A lift runs up a steel column on two profile rails, each 2,880 mm long. The column is a welded box section, too uneven for rails, so something true must lie between them.
- Each rail is 23 mm wide. Its M6 screws are 120 mm apart, the first 60 mm from the rail's end, and reach 7 mm beyond its underside.
- The rail's underside is 12 mm from the column's face.
- The rail must be pushed straight against an edge no higher than 5 mm, or the carriages foul it.
- The two rails must end up parallel and in one plane.
- Load: 1.3 kN on each carriage, pushing or pulling.
- The shop's mill cuts 2,440 mm in one clamping.
- 150 a year, at three to a rail.

Three pieces to a rail make each 960 mm long, well inside the mill's travel. I saw them from bright flat bar in S235, 30 mm wide and 15 mm thick, which welds to the column and leaves metal to mill.

Truth comes after welding. The face is then milled down to 12 mm, and a shoulder 3 mm high and 3.5 mm wide is left along one side. Its edge lies 11.5 mm from the centreline, half the rail's width, so the rail is pushed against it and needs no measuring. Milling the faces and shoulders of a pair together makes them parallel. The full 2,880 mm takes two clampings, and the second starts at a joint between pieces.

Eight M6 threads stand 120 mm apart, with 60 mm left at each end, so the pitch runs on unbroken from one piece to the next. The 12 mm of thickness gives each screw all of its 7 mm of thread.

The model, in build123d:

```python
"""Lift rail seat."""

import math
from build123d import *

UP = (0, 0, 1)
RIGHT = (1, 0, 0)
BACK = (0, 1, 0)
LOW, HIGH = (Align.CENTER, Align.CENTER, Align.MIN), (Align.CENTER, Align.CENTER, Align.MAX)
RAIL_WIDTH = 23
RAIL_PITCH = 120
SEAT = (30, 12)
SEAT_SHOULDER = 3
LIFT_RAIL = 2880
LIFT_SEAT = LIFT_RAIL / 3  # three seats lie end to end


def sin(angle):
    return math.sin(math.radians(angle))


def tan(angle):
    return math.tan(math.radians(angle))


def at(point, normal=UP, across=None):
    """A place whose z is the normal and whose x lies across it."""
    return Location(Plane(Vector(point), x_dir=across or (BACK if abs(normal[0]) > 0.9 else RIGHT), z_dir=normal))


def row(length, pitch):
    """Even steps, centred on 0, as many as the length takes."""
    count = round(length / pitch)
    return [(k - (count - 1) / 2) * pitch for k in range(count)]


def oblong(x0, x1, y0, y1, r=0):
    return [(x0, y0, r), (x1, y0, r), (x1, y1, r), (x0, y1, r)]


def outline(corners):
    """A face through corners (x, y), each rounded if it has a radius as well."""
    turns = []
    for k, corner in enumerate(corners):
        p, r = Vector(corner[:2]), corner[2] if len(corner) > 2 else 0
        a, b = ((Vector(corners[j % len(corners)][:2]) - p).normalized() for j in (k - 1, k + 1))
        half = a.get_angle(b) / 2
        turns.append((p + a * r / tan(half), p + (a + b).normalized() * (r / sin(half) - r), p + b * r / tan(half)) if r else (p,))
    edges = []
    for turn, following in zip(turns, turns[1:] + turns[:1]):
        edges += [Edge.make_three_point_arc(*turn)] if len(turn) > 1 else []
        edges.append(Edge.make_line(turn[-1], following[0]))
    return Face(Wire(edges))


def prism(corners, height, plane=Plane.XY, mode=Mode.ADD):
    extrude(plane * outline(corners), amount=height, dir=plane.z_dir, mode=mode)


def cut(corners, height, plane=Plane.XY):
    prism(corners, height, plane, Mode.SUBTRACT)


def holes(d, points, depth, normal=UP):
    """Holes that go in at the points, against the normal. At a metric size they are tapped right through."""
    with Locations(*[at(p, normal) for p in points]):
        Cylinder(d / 2, depth, align=HIGH, mode=Mode.SUBTRACT)


length = LIFT_SEAT

with BuildPart() as seat:
    Box(length, SEAT[0], SEAT[1] + SEAT_SHOULDER, align=LOW)
    cut(oblong(-length / 2, length / 2, -SEAT[0] / 2, RAIL_WIDTH / 2), SEAT_SHOULDER, Plane.XY.offset(SEAT[1]))
    holes(6, [(x, 0, SEAT[1]) for x in row(length, RAIL_PITCH)], SEAT[1])

result = seat.part
```
